On the trip shaft of a circuit breaker, a small lever must stay in its place along the shaft. The shaft is 11.94 mm in diameter and turns through up to 23°. A step in it stops the lever on one side; on the other, nothing does. The lever's free face is 28.5 mm from the breaker's mid-plane and has a D-shaped hole 12.2 mm across. The frame in which the shaft turns has its inner face at 56 mm, and the shaft's shoulder ends at 55.6 mm. The part that fills this gap carries almost no load but must not hinder the shaft. Volume: 2,000 a year.

A loose spacer does this with one saw cut at each end. A clip would need a groove in the shaft.

- **Length, 27.1 mm:** it runs from the lever to the level of the shaft's shoulder and leaves 0.4 mm to the frame. At 27.5 mm the sleeve would touch the frame with the shaft central, and only the 0.4 mm of play at the shaft's other end would keep the lever and sleeve from being pinched between the step and the frame.
- **Bore, 12.6 mm:** slips over the 11.94 mm shaft with 0.66 mm to spare, so the tube needs no machining inside.
- **Outside, 15 mm:** the 1.2 mm wall bears on the lever just outside its 12.2 mm hole and cannot enter it.

With so little load, mild steel S235 is enough. Precision tube already has both diameters, so the part is only sawn, tumbled to take off the burrs, and zinc-plated.

The part in FreeCAD (millimetres):

```python
"""Trip sleeve."""

import FreeCAD as App
import Part
from FreeCAD import Vector

THIN = 4
PLAY = 0.2
FRAME_X = 56
SLEEVE = 15
TRIP_X = 24.5
SPACER_WALL = 1.2
length = FRAME_X - 2 * PLAY - TRIP_X - THIN
bore = SLEEVE - 2 * SPACER_WALL

outer = Part.makeCylinder(SLEEVE / 2, length)
inner = Part.makeCylinder(bore / 2, length)

result = outer.cut(inner)
Part.show(result)
```
